Inside the forearm of a six-axis spray arm, one structural part joins the fourth joint to the fifth.

Datum: the centre of the fourth joint's output face, x along its axis, y parallel to the fifth joint's axis.
- Output face: ISO 9409-1-31.5-4-M5, with its dowel toward +y. Wires and a hose come out of its 20 mm centre. A bright ring on the fourth joint's housing stands still round x = 0 to 6, and the part turns inside its 52.1 mm bore.
- The fifth joint's axis crosses at x = 157. Its mounting face is at y = -51.5; a 41 mm motor body with leads on its -z side goes through toward -y, and a 52 mm housing stays on the other side. Four M2.5 threads lie on a 46.5 mm circle, at 45° to x.
- Two covers screw on from both sides (z = ±13) with M3, at x 41, y -30 and x 102, y -50. They leave a radius of 28 mm round the fourth joint's axis at their mouth, x = 7, widen toward -y from there, and leave 31 mm round the fifth's.
- Load: 2 kg, up to 185 mm beyond the fifth axis, and 1 kg at that axis, in any direction.

60 a year.

Weight out here loads the joints behind it, so I mill the part from a block of 7075 aluminium and leave only a flange, a ring and a strut between them.

The flange is 10 mm thick and carries the ISO pattern. Its farthest corners lie 25.6 mm off the axis, so it turns 0.5 mm clear of the bright ring. The ring is 6 mm thick and 53 mm across, with a 41.1 mm bore for the motor body and a notch that lets its leads pass.

The strut is 26 mm wide and runs slantwise from the flange's lower edge to the ring. It starts 17.5 mm off the axis, just outside the flange screws' heads, which leaves the centre free for wires and hose. Near the ring it dips beyond the mounting face to clear the 52 mm housing.

Its weakest place is the root, about 4.5 mm thick. There the load makes 7.9 Nm: 7,900 / (26 × 4.5² / 6) = 90 MPa, about a fifth of what the alloy bears. M3 threads in both sides of the strut hold the covers.

The part in CadQuery (millimetres):

```python
"""Forearm bone. The fourth joint's output face lies at x = 78 here, so each x is 78 more than in the brief; y and z agree."""

import cadquery as cq

FOREARM = 235
J4_FACE, J5_FACE = 78, -10  # output faces, along each axis
SMALL_OUTSIDE = 52
SMALL_SPLINE_FACE = -35.5  # strain wave size 14, short cup
SMALL_MOUNT_BOLTS = 46.5
SMALL_SCREW = 2.5
SMALL_MOTOR = 41
FLANGE_PCD = 31.5
FLANGE_PILOT = 20
DOWEL_FIT = 5.02
MOUNT_T = 6
CLEAR = {2.5: 2.9, 5: 5.5}  # clearance hole for each screw
COVER_SCREWS, COVER_SEAT = [(119, -30), (180, -50)], 13

SMALL_MOUNT = SMALL_SPLINE_FACE - MOUNT_T

y, x = J5_FACE + SMALL_MOUNT, J4_FACE + 10
flange_plane = cq.Workplane("YZ", origin=(J4_FACE, 0, 0))
module_plane = cq.Workplane("XZ", origin=(FOREARM, y, 0))


def corner(u, v):
    return cq.selectors.NearestToPointSelector((u, v, 0))


flange = (
    flange_plane
    .polyline([(-22, -13), (-15, -20), (21, -20), (21, 20), (-15, 20), (-22, 13)]).close()
    .extrude(x - J4_FACE)
    .edges("|X and (not >Y) and (not <Y)").fillet(6)
    .edges("|X and >Y").fillet(19)
)

ring = module_plane.circle((SMALL_OUTSIDE + 1) / 2).extrude(MOUNT_T)

arm = (
    cq.Workplane("XY", origin=(0, 0, -13))
    .polyline([
        (x, -12), (x - 3, -12), (x - 3, -22), (x, -22), (x + 12, -28), (198, y - 8),
        (FOREARM - 22, y - 8), (FOREARM - 22, y), (198, y), (x, -17.5),
    ]).close()
    .extrude(26)
    .edges(corner(x, -22)).fillet(8)
    .edges(corner(198, y)).fillet(10)
    .edges(corner(x, -17.5)).fillet(2.1)
)

part = flange.union(arm).union(ring)

# ISO 9409-1-31.5-4-M5, with the dowel toward +y
part = (
    part.cut(flange_plane.circle(FLANGE_PILOT / 2).extrude(x - J4_FACE))
    .cut(flange_plane.polarArray(FLANGE_PCD / 2, 45, 360, 4).circle(CLEAR[5] / 2).extrude(x - J4_FACE))
    .cut(flange_plane.pushPoints([(FLANGE_PCD / 2, 0)]).circle(DOWEL_FIT / 2).extrude(x - J4_FACE))
)

# A joint's seat, with a notch on the side where the motor's leads lie as it goes in.
part = (
    part.cut(module_plane.circle((SMALL_MOTOR + 0.1) / 2).extrude(MOUNT_T))
    .cut(module_plane.pushPoints([(0, -(SMALL_MOTOR / 2 - 2))]).slot2D(10, 7, 90).extrude(MOUNT_T))
    .cut(module_plane.polarArray(SMALL_MOUNT_BOLTS / 2, 45, 360, 4).circle(CLEAR[SMALL_SCREW] / 2).extrude(MOUNT_T))
)

# cover threads
for side in (1, -1):
    part = part.cut(
        cq.Workplane("XY", origin=(0, 0, side * COVER_SEAT))
        .pushPoints(COVER_SCREWS).circle(3 / 2).extrude(-side * 7)
    )

result = part
```
